Please design the sliding shaft that carries a knife blade down a barrel. Heights are from the blade's top end, with the stroke at its top; the shaft moves 1.6 mm down from there, about 200 times a second.

- Below 0: the blade, 5.6 x 0.63 mm, lies on the shaft's axis and is clamped from one side over 13 mm.
- 2.2: a cone-point M3 screw, on the clamping side, fixes the clamp's ring (bore 5).
- 8 to 16 and 92.4 to 100.4: two oil-filled bushes, bore 5.
- 22.2: a steering key (bore 5) is held by a 1.5 mm spring pin, parallel to the M3 screw.
- 103: mouth of the driving sleeve, a 5 mm socket 2.5 deep, then M4 thread to 112.

Oil comes from above and must get past the upper bush. Blade force is 130 N up; inertia pulls 110 N down. Steering torque is 0.1 N m. 300 a year.

Rubbing in two bushes at 200 strokes a second asks for a hard, round surface on a tough core. So the shaft is 16MnCr5, turned, case-hardened except for its thread, and ground to 4.97 mm, which gives 0.03 of play.

It is 124.5 mm long. The lowest 13 mm are cut to a half-round whose face lies 0.315 mm off the axis, half the blade's thickness, so the blade's middle plane lies on the axis. The step at the top of this seat takes the cutting force; no clamp has to hold it. A small bevel at the mouth leads the blade in.

A 90° dimple, 1.2 mm deep, takes the ring's screw, and a 1.5 mm cross hole takes the key's pin. A flat 11.4 mm long, 2.2 mm from the axis, leads oil through the upper bush. It is longer than bush and stroke together, so it is always open at both ends.

The M4 end has a 3 mm relief, the thinnest section. The shoulder below it takes the 130 N push, so the relief carries the 110 N pull, 110/7.1 = 15 MPa, and the thread's tightening.

CAD program (build123d, mm):

```python
"""Blade shaft, upright, with its lower end at z = 0. The blade's top end, from which the brief counts, is at z = 13.

Names ending in _Z are heights above the sole of the tool's lowered cap, where the blade's top end is at 27.3.
In work the sheet pushes this cap up, which bares the blade.
"""

from build123d import *

RUN = 0.03  # play of a running fit, off the shaft
LEAD = 0.5  # lead-in chamfer
EDGE = 0.3  # chamfer on small pieces
SWIVEL_W = 4
SHAFT_D = 5
BUSH_L = 8
CRANK_Z = 196.5
THROW = 0.8
STROKE = 2 * THROW
ROD_CENTRES = 30
WRIST_Z = CRANK_Z + THROW - ROD_CENTRES  # top dead centre
FORK_BELOW = 6.5
DISC_H = 0.5
DISC_COUNT = 4
STUD_L = 3.5
RING_WEB = 7.5
SWIVEL_TOP_Z = WRIST_Z - FORK_BELOW
RING_Z = SWIVEL_TOP_Z - SWIVEL_W - RING_WEB
SWIVEL_PLACES = [RING_Z - SWIVEL_W, RING_Z + RING_WEB]
DISC_Z = SWIVEL_PLACES[0] - DISC_COUNT * DISC_H
COUPLING_Z = DISC_Z - STUD_L
SOCKET_L = 2.5
SLEEVE_FLOOR = 9
SLEEVE_Z = COUPLING_Z - 0.5 - SLEEVE_FLOOR
TOP_BUSH_Z = SLEEVE_Z - STROKE - 1  # the upper face of its flange
BLADE_L = 25
BLADE_T = 0.63
BLADE_Z = STROKE + 0.7  # the blade's point at the top of the stroke; at the bottom it is still 0.7 inside the lowered cap
SEAT_L = 13
SHAFT_Z = BLADE_Z + BLADE_L - SEAT_L
SHAFT_SHOULDER = SLEEVE_Z + SOCKET_L - SHAFT_Z
SHAFT_L = SHAFT_SHOULDER + 6
SHAFT_RELIEF = (3, SHAFT_SHOULDER, SHAFT_SHOULDER + 1.2)
SHAFT_OUT = [(SHAFT_D - RUN, 0, EDGE), (SHAFT_D - RUN, SHAFT_SHOULDER), (4, SHAFT_SHOULDER), (4, SHAFT_L, LEAD)]
OIL_FLAT, OIL_FLAT_Z, OIL_FLAT_L = 2.2, TOP_BUSH_Z - BUSH_L - 1, BUSH_L + STROKE + 1.8  # leads oil through the upper bush
RING_SCREW_Z = 29.5
SHAFT_DIMPLE = 1.2
KEY_Z = 46.5
KEY_H = 6
KEY_PIN_D = 1.5
KEY_PIN_Z = KEY_Z + KEY_H / 2
DOWN = (Align.CENTER, Align.CENTER, Align.MAX)


def chamfered(outline):
    """A turned outline as (diameter, height) points, with its chamfers worked in. Both ends meet a square face."""
    points = []
    for k, (d, z, *size) in enumerate(outline):
        if not size:
            points.append((d, z))
            continue
        c = size[0]
        for step in (-1, 1):
            if 0 <= k + step < len(outline):
                d1, z1 = outline[k + step][:2]
                points.append((d, z + step * c) if d1 == d else (d + (2 * c if d1 > d else -2 * c), z))
            else:
                points.append((d - 2 * c, z))
    return points


def bore_chamfered(outline):
    """The same for a bore, whose mouths open outward."""
    return [(-d, z) for d, z in chamfered([(-d, *rest) for d, *rest in outline])]


def half_section(outside, inside=None):
    """The sketch that a turned piece is revolved from."""
    outer = chamfered(outside)
    inner = bore_chamfered(inside) if inside else [(0, outer[0][1]), (0, outer[-1][1])]
    with BuildSketch(Plane.XZ) as section:
        Polygon(*[(d / 2, z) for d, z in outer + inner[::-1]], align=None)
    return section.sketch


def groove(root, z0, z1):
    """The section of a groove or thread relief."""
    return half_section([(root + 6, z0), (root + 6, z1)], [(root, z0), (root, z1)])


def dimple(depth):
    """A 90 degree cone, down from the current location."""
    Cone(0, depth, depth, align=DOWN, mode=Mode.SUBTRACT)


def facing(origin, way):
    return Plane(origin, z_dir=way)


def blade_lead_in(y):
    """The bevel on the lip of the blade's seat."""
    with BuildSketch(Plane.YZ) as bevel:
        Polygon((y - LEAD, 0), (y + LEAD, 0), (y, LEAD), align=None)
    return bevel.sketch


with BuildPart() as shaft:
    revolve(half_section(SHAFT_OUT), Axis.Z)
    revolve(groove(*SHAFT_RELIEF), Axis.Z, mode=Mode.SUBTRACT)
    for y, z, length in ((-BLADE_T / 2, 0, SEAT_L), (OIL_FLAT, OIL_FLAT_Z - SHAFT_Z, OIL_FLAT_L)):  # half-round blade seat, oil flat
        with Locations((0, y, z)):
            Box(SHAFT_D, SHAFT_D, length, align=(Align.CENTER, Align.MIN, Align.MIN), mode=Mode.SUBTRACT)
    extrude(blade_lead_in(-BLADE_T / 2), SHAFT_D, both=True, mode=Mode.SUBTRACT)
    with Locations(facing((0, SHAFT_D / 2, RING_SCREW_Z - SHAFT_Z), (0, 1, 0))):
        dimple(SHAFT_DIMPLE)
    with Locations(facing((0, 0, KEY_PIN_Z - SHAFT_Z), (0, 1, 0))):
        Hole(KEY_PIN_D / 2)

result = shaft.part
```
